- Carries the raised head end of a chip conveyor on the shop floor.
- Above: two side walls, each 5 mm thick, 780 mm apart over their outer faces. Their lower edges rise at 60 degrees toward the head and are 909 mm above the floor at 5,330 mm from the conveyor's inner end.
- Below: a sole plate, 20 mm thick and 768 mm wide, reaching from 5,350 to 5,444 mm, underside 65 mm above the floor, with two M20 levelling screws 315 mm either side of the middle, at 5,385 mm.
- On one outer side it also holds a switch box's bracket (600 to 800 mm above the floor), a cable bar (430 to 460 mm) and two M5 cable clips (540 and 900 mm).
- Load: take half the filled conveyor, rounded up to 2,000 kg: 2,000 x 9.81 / 2 = 9.8 kN, possibly all on one screw.
- Splashed with coolant. 60 a year.

The load comes down two walls 780 mm apart, so the leg needs metal right under each of them and something to keep the two sides square. One folded channel gives both: two flanges under the walls, and a web 780 mm wide that braces them against sideways sway.

It is laser-cut from 6 mm S235, folded twice and painted. Everything, including the slope, is in the flat pattern.

The flanges are 120 mm deep and reach from 5,330 to 5,450 mm, so the levelling screws stand between their edges. The sole plate is welded in between the flanges, flush with their lower ends. Their tops are cut at 60 degrees and welded along the walls. The front edges are 844 mm high; the web ends square at 1,028 mm.

Strength is ample. If one flange carried everything through the 106 mm of its sloping top, the stress would be 9,800 / (106 x 6) = 15 MPa. The 6 mm thickness also holds the M5 threads for the cable clips, without nuts inside.

CAD program (OpenSCAD, mm):

```openscad
// Leg. A channel whose flanges are cut to the slope and welded under the incline's walls.
// The origin is in the middle of the web's outer face, at the leg's lower end: 5450 from the conveyor's inner end
// and 65 above the floor. +y points toward the head.

$fn = 96;

FOOT_Z = 80;  // height above the floor of a separate foot, which lies on the machine tool's bed; only this leg's screws reach the floor
SLIDE_IN_H = 400;
RIM_Z = FOOT_Z + SLIDE_IN_H;
HALF = 390;
DEPTH = 235;
BEND_Y = 4580;
BEND_R = 400;
SLOPE = 60;
INCLINE_Y = BEND_Y + BEND_R * sin(SLOPE);
INCLINE_Z = RIM_Z + BEND_R * (1 - cos(SLOPE));
SUPPORT_T = 6;
LEG_Y = 5450;
LEG_DEEP = 120;
LEG_Z = 65;
BOX_SCREW = 5;
DROP_Y = 5406;
LEG_DROP = [900, 540];
FOLD_R = 8;  // inside the fold
eps = 0.01;

function from_incline(along, high) = [
    INCLINE_Y + along * cos(SLOPE) - high * sin(SLOPE),
    INCLINE_Z + along * sin(SLOPE) + high * cos(SLOPE)
];

low = from_incline(0, -DEPTH);
knee = SUPPORT_T + FOLD_R;

// Height of the sloped cut at a distance y in front of the leg's back.
function cut_z(y) = low[1] + (LEG_Y - y - low[0]) * tan(SLOPE) - LEG_Z;

back = cut_z(knee);

// A rectangle from bottom to top, with its two top corners rounded.
module round_top(half, bottom, top, r) {
    hull() {
        for (x = [-half + r, half - r])
            translate([x, top - r]) circle(r);
        translate([-half, bottom]) square([2 * half, top - r - bottom]);
    }
}

// The section of the folded sheet, open towards -y.
module channel() {
    difference() {
        round_top(HALF, -LEG_DEEP, 0, FOLD_R + SUPPORT_T);
        round_top(HALF - SUPPORT_T, -LEG_DEEP - 1, -SUPPORT_T, FOLD_R);
    }
}

module slope_cut() {
    y_front = LEG_DEEP + 1;
    y_back = knee - 1;
    rotate([90, 0, 90])
        linear_extrude(2 * HALF + 2, center = true)
            polygon([
                [-y_front, cut_z(y_front)],
                [-y_back, cut_z(y_back)],
                [-y_front, cut_z(y_back)]
            ]);
}

difference() {
    linear_extrude(back) channel();
    slope_cut();
    // screw holes in one flange
    for (z = LEG_DROP)
        translate([HALF - SUPPORT_T - eps, DROP_Y - LEG_Y, z - LEG_Z])
            rotate([0, 90, 0])
                cylinder(d = BOX_SCREW, h = SUPPORT_T + 2 * eps);
}
```
